Under a gearbox housing, this block holds the pinion's two 20 x 37 x 9 mm angular contact bearings, the upper of which carries up to 1,380 N radially at peak torque. Measured from the housing's joint face on the input axis, the bearings' top is 3.3 mm above it, a 79.1 mm gear turns 5 mm above it on an axis 46.5 mm away, and the housing offers a slot 41 mm wide, 41.4 mm long and 8 mm deep with M4 threads at (±25, ±9.5), in which an M4 set screw, 4.5 mm above the face and opposite the gear, pushes on the block to set the gear play. A motor adapter with a 44 mm bore and M4 screws at (±25, ±16.5) joins 20 mm below that face, a threaded cap must clamp the outer bearing rings from below with about 3 kN, and grease must not leak at the housing joint; 1,200 a year.

Bearings close under the pinion keep its overhang short, so the upper spigot rises into the housing with the bearing seat inside it. It is 40.96 mm across and leaves about 2 mm of wall round the 37 J6 seat. Where the gear passes, the spigot is cut back to 4.5 mm above the joint face, 0.5 mm under the gear. That leaves a 1.2 mm shoulder over the bearings.

I mill the block from 60 mm square 6061-T6 bar. The seat and the 43.98 mm lower spigot are cut in one set-up, so the motor lines up with the bearings. An M39 x 1.5 thread for the cap is cut on the lathe, with a relief before the seat.

The 4.5 mm screw holes give the M4 screws 0.25 mm each way, enough for the 0.2 mm of adjustment. A 43 x 1.5 mm O-ring in a groove 1.2 mm deep in the top face seals the joint even when the block shifts. Anodising finishes it, with the seat plugged: a 10 µm layer would narrow it by about 10 µm, and J6 allows only 16. The spigots grow by as much, so they are cut that much smaller and come out at size.

The part in CadQuery (millimetres):

```python
"""Bearing block. z = 0 is the face that meets the motor adapter; the housing's joint face is at z = 20, and the gear lies towards +Y."""

import math
import cadquery as cq

EDGE = 0.3  # broken edges and the mouths of holes
LEAD = 0.5  # lead-in on both spigots
DRILL_POINT = 140
PITCH = {2.5: 0.45, 3: 0.5, 4: 0.7}  # ISO metric coarse threads
CLEARANCE = {2.5: 2.7, 3: 3.4, 4: 4.5}
COUNTERBORE = {3: 6, 4: 7.5}
RUN_OUT = 2.5  # pitches of drilled hole beyond a thread
PILOT_PLAY = 0.02  # comes off each spigot, and twice off the one that slides
CENTRES = 46.5  # output axis to input axis
GEAR_POCKET_D, FLOOR_Z = 80, 4.5
SLOT_W = 41
BLOCK, BLOCK_CORNER = 60, 4
BLOCK_H = 20
SEAM = 0.2  # broken edges where the blocks meet
SPIGOT_H, GEAR_ROOM = 7.5, 0.5  # upper spigot, cut back round the ring gear
SHOULDER_BORE, SHOULDER_T = 33.5, 1.2  # thin where the ring gear passes, so that the bearings lie close under the pinion
CAVITY_D, LOWER_SPIGOT_H = 44, 4
ORING_GROOVE_D, ORING_GROOVE_W, ORING_GROOVE_H = 43.2, 2, 1.2  # the ring is stretched a little onto the inner wall
BLOCK_M = 4
BLOCK_SCREW_X = 25
BLOCK_SCREW_Y = 9.5
BLOCK_SCREW_SUNK = 6.5
ADAPTER_SCREW_Y = 16.5
ADAPTER_THREAD_DEPTH = 9
SHOULDER_Z = BLOCK_H + FLOOR_Z - SHOULDER_T
BEARING_OD = 37
CAP_M = 39
CAP_THREAD_L = 6
CAP_SUNK = 0.5
CAP_RELIEF_D, CAP_RELIEF_W = 39.4, 2.5  # run-out of the block's thread
CAP_Z = CAP_SUNK - LOWER_SPIGOT_H  # in the block
CAP_RELIEF_Z = CAP_Z + CAP_THREAD_L
BLOCK_HOLES, ADAPTER_HOLES = ([(sx * BLOCK_SCREW_X, sy * y) for sx, sy in ((1, 1), (1, -1), (-1, -1), (-1, 1))] for y in (BLOCK_SCREW_Y, ADAPTER_SCREW_Y))


def point_length(d):
    return d / 2 / math.tan(math.radians(DRILL_POINT / 2))


def drill_depth(m, thread_depth):
    return thread_depth + RUN_OUT * PITCH[m]


def turned(points):
    """A piece turned about the Z axis; points are (radius, height)."""
    return cq.Workplane("XZ").polyline(points).close().revolve(360, (0, 0), (0, 1))


def tapped_hole(m, depth, mouth=EDGE):
    """A threaded hole, up from z = 0, that ends in the drill's point."""
    r, drill_r = m / 2, (m - PITCH[m]) / 2
    drilled = drill_depth(m, depth)
    return turned([
        (0, 0), (r + mouth, 0), (r, mouth), (r, depth),
        (drill_r, depth), (drill_r, drilled), (0, drilled + point_length(2 * drill_r)),
    ])


def screw_hole(m, head_depth, depth):
    """A counterbored clearance hole, up from z = 0."""
    head_r, r = COUNTERBORE[m] / 2, CLEARANCE[m] / 2
    return turned([
        (0, 0), (head_r + SEAM, 0), (head_r, SEAM), (head_r, head_depth),
        (r, head_depth), (r, depth), (0, depth),
    ])


def at_points(tool, points):
    return cq.Workplane("XY").pushPoints(points).eachpoint(lambda loc: tool.val().moved(loc))


top, mouth = BLOCK_H + SPIGOT_H, CAP_RELIEF_Z + CAP_RELIEF_W
upper_r, lower_r, seat_r = (SLOT_W - 2 * PILOT_PLAY) / 2, (CAVITY_D - PILOT_PLAY) / 2, BEARING_OD / 2

block = (
    cq.Workplane("XY")
    .box(BLOCK, BLOCK, BLOCK_H, centered=(True, True, False))
    .edges("|Z").fillet(BLOCK_CORNER)
    .faces("|Z").edges().chamfer(SEAM)
)

# Spigots into the housing and the adapter
block = block.union(turned([
    (0, -LOWER_SPIGOT_H), (lower_r - LEAD, -LOWER_SPIGOT_H), (lower_r, LEAD - LOWER_SPIGOT_H), (lower_r, 0),
    (upper_r, 0), (upper_r, top - LEAD), (upper_r - LEAD, top), (0, top),
]))

# Thread for the cap, its run-out, and the J6 bearing seat with its shoulder
block = block.cut(turned([
    (0, -LOWER_SPIGOT_H), (CAP_M / 2, -LOWER_SPIGOT_H), (CAP_M / 2, CAP_RELIEF_Z), (CAP_RELIEF_D / 2, CAP_RELIEF_Z),
    (CAP_RELIEF_D / 2, mouth), (seat_r + EDGE, mouth), (seat_r, mouth + EDGE), (seat_r, SHOULDER_Z),
    (SHOULDER_BORE / 2, SHOULDER_Z), (SHOULDER_BORE / 2, top), (0, top),
]))

# room for the ring gear
block = block.cut(
    cq.Workplane("XY", origin=(0, CENTRES, BLOCK_H + FLOOR_Z))
    .circle(GEAR_POCKET_D / 2 + GEAR_ROOM)
    .extrude(SPIGOT_H)
)

# O-ring groove
block = block.cut(
    cq.Workplane("XY", origin=(0, 0, BLOCK_H))
    .circle(ORING_GROOVE_D / 2 + ORING_GROOVE_W)
    .circle(ORING_GROOVE_D / 2)
    .extrude(-ORING_GROOVE_H)
)

block = block.cut(at_points(screw_hole(BLOCK_M, BLOCK_SCREW_SUNK, BLOCK_H), BLOCK_HOLES))
block = block.cut(at_points(tapped_hole(BLOCK_M, ADAPTER_THREAD_DEPTH), ADAPTER_HOLES))

result = block
```
